In our fluorescence detector a curved glass grating turns about an upright axis to pick the wavelength. We need the holder between the grating and its turntable. The datum is the axis and the turntable's flat top.

The grating is 26 mm square and 6 mm thick at its middle. The middle of its front face must lie on the axis, 18.5 mm up, with the grooves upright. It is cemented in and has no adjusters, so it may lean by 0.1° at most. Light strikes the whole front face from up to 24° off square and leaves it at up to 59°, and stray reflections spoil the reading.

The turntable has two M3 threads 6 mm in front of the axis, 6 mm to either side. The holder turns slowly and carries only the 10 g grating. Keep within 19 mm of the axis and 39 mm of height. Each detector has two, so 2,000 a year.

The glass must stand square with nothing to adjust it. Over the 23.5 mm that backs it, 0.1° is only 0.04 mm, closer than a bent sheet angle holds. The holder is therefore milled from solid 6061-T6 aluminium, and black anodised against stray light.

The upright is 4 mm thick, with its face 6 mm behind the axis, which brings the front of the 6 mm glass onto the axis. A ledge 5.5 mm up carries the lower edge: 5.5 + 13 = 18.5 mm to the middle. It also sets the grooves upright.

The foot is 2.5 mm thick. M3 pan heads on it end at 4.9 mm, below the glass, so they shade no light.

All steps run straight across the 26 mm width. A square-ended cutter then leaves sharp inside corners, where a radius would hold the glass off its seat. The farthest corner turns at √(11² + 13²) = 17 mm.

The part in OpenSCAD (millimetres):

```openscad
// Grating bracket. The ledge holds the grating's grooves upright.

$fn = 96;
eps = 0.01;

SIDES = [-1, 1];
CLEAR_3 = 3.4;  // clearance hole, M3 thread

BEAM = 40;
SECTOR_Z = 18.5;
SECTOR_T = 3;
GRATING = [26, 6];
CRADLE_X = [-10, 11];
CRADLE_H = 29;
CRADLE_T = 2.5;
LEDGE = BEAM - GRATING[0] / 2 - SECTOR_Z - SECTOR_T;
TABLE_HOLES = [for (s = SIDES) [6, s * 6]];

module block(xs, width, height) {
    translate([xs[0], -width / 2, 0])
        cube([xs[1] - xs[0], width, height]);
}

module holes(points, d, depth) {
    for (p = points)
        translate([p[0], p[1], -eps])
            cylinder(d = d, h = depth + 2 * eps);
}

difference() {
    union() {
        for (step = [[CRADLE_X[1], CRADLE_T], [0, LEDGE], [-GRATING[1], CRADLE_H]])
            block([CRADLE_X[0], step[0]], GRATING[0], step[1]);
    }
    holes(TABLE_HOLES, CLEAR_3, CRADLE_T);
}
```
